- Distance piece in a robot's wrist. It holds the outer ring of a shaft bearing in place, and carries the seal behind it.
- Datum: the bearing's rear face. The bearing is a 6008, 40 x 68 x 15 mm, in a 68 mm bore that runs on to the rear: 85 mm in the wrist's ductile iron, then 5 mm in the forearm's cast aluminium.
- 89.5 mm behind the datum lies a shim ring, 55 x 68 mm, picked so that the bearing is nipped by 0.02 to 0.05 mm.
- A 45 mm shaft turns inside at up to about 2,100 rpm.
- Lip seal 45 x 62 x 8 mm, close behind the bearing, keeps the wrist's grease out of the forearm.
- 5 to 40 °C, assembled at about 20 °C.
- 400 pieces a year.

The bore and the two end faces leave a tube: 67.96 mm outside, to slide into 68, and 89.5 mm long. It is drawn in 6061-T6 tube, because it sits far out on the arm, where weight counts. The end load is not light: if the sleeve alone gives, a nip of 0.02 to 0.05 mm takes 16 to 41 kN. That is at most 67 MPa in its thinnest wall, and 6061-T6 yields at about 240 MPa. The front face carries more: between its inner chamfer and the bearing's 1 mm corner it bears only from 63 to 66 mm, on about 300 mm², with up to 135 MPa.

Aluminium grows more than the iron round it, by about 0.001 mm per kelvin over this length. At 5 °C the nip is some 0.015 mm smaller, still inside the least 0.02. When the wrist warms it tightens: at 60 °C by 0.04 mm, to at most 73 kN and 120 MPa in the thinnest wall, half the yield point. But the front face then carries 240 MPa, all that 6061-T6 can take. The iron and the ring give a little too, which lowers this, but I don't count on it: if the face sets by 0.005 mm, the smallest nip is gone at 5 °C. So the material must change to 7075-T6, which yields at about 500 MPa. It weighs and grows nearly the same, and being slightly stiffer it puts 250 MPa on that face, half its yield point.

The front 10 mm is bored 62 mm for the seal. The seal is 8 mm wide, so it stays 2 mm clear of the bearing, and the 3 mm rim round it, with a face 2 mm wide between its chamfers, presses on the outer ring alone. Behind that the bore is 56 mm, 5.5 mm clear of the shaft all round. This leaves a shoulder for the seal and a 5 mm wide face for the shim, between its 0.5 mm chamfers.

The part in CadQuery (millimetres):

```python
"""Bearing sleeve.

Z runs forward along the shaft, from the wrist's centre: the bearing's rear face, the brief's datum, is at Z = -60, and the shim at Z = -149.5.
"""

import cadquery as cq

PLAY = 0.04  # off each pilot and each shaft that slides into its hub
LEAD = 0.5  # lead-in on turned pieces
BEARING = {"6008": (40, 68, 15)}
SHAFT_SEAL = (45, 62, 8)  # DIN 3760; the open side of each seal faces its grease
NECK_X = -145
SHIM_X, SHIM_T = NECK_X - 5, 0.5  # picked at assembly, so that the wrist base nips the bearing by 0.02 to 0.05

REAR_Z, SEAT_Z, FRONT_Z = SHIM_X + SHIM_T, -70, -60
BORE_D = 56

result = (
    cq.Workplane("XY", origin=(0, 0, REAR_Z))
    .circle((BEARING["6008"][1] - PLAY) / 2)
    .circle(BORE_D / 2)
    .extrude(FRONT_Z - REAR_Z)
    # the shaft seal's seat
    .faces(">Z")
    .workplane(origin=(0, 0, FRONT_Z))
    .hole(SHAFT_SEAL[1], FRONT_Z - SEAT_Z)
    # a lead-in on every corner but the one at the foot of the seat
    .edges("%CIRCLE")
    .filter(lambda e: abs(e.Center().z - SEAT_Z) > 0.01 or e.radius() < BORE_D / 2 + 0.01)
    .chamfer(LEAD)
)
```
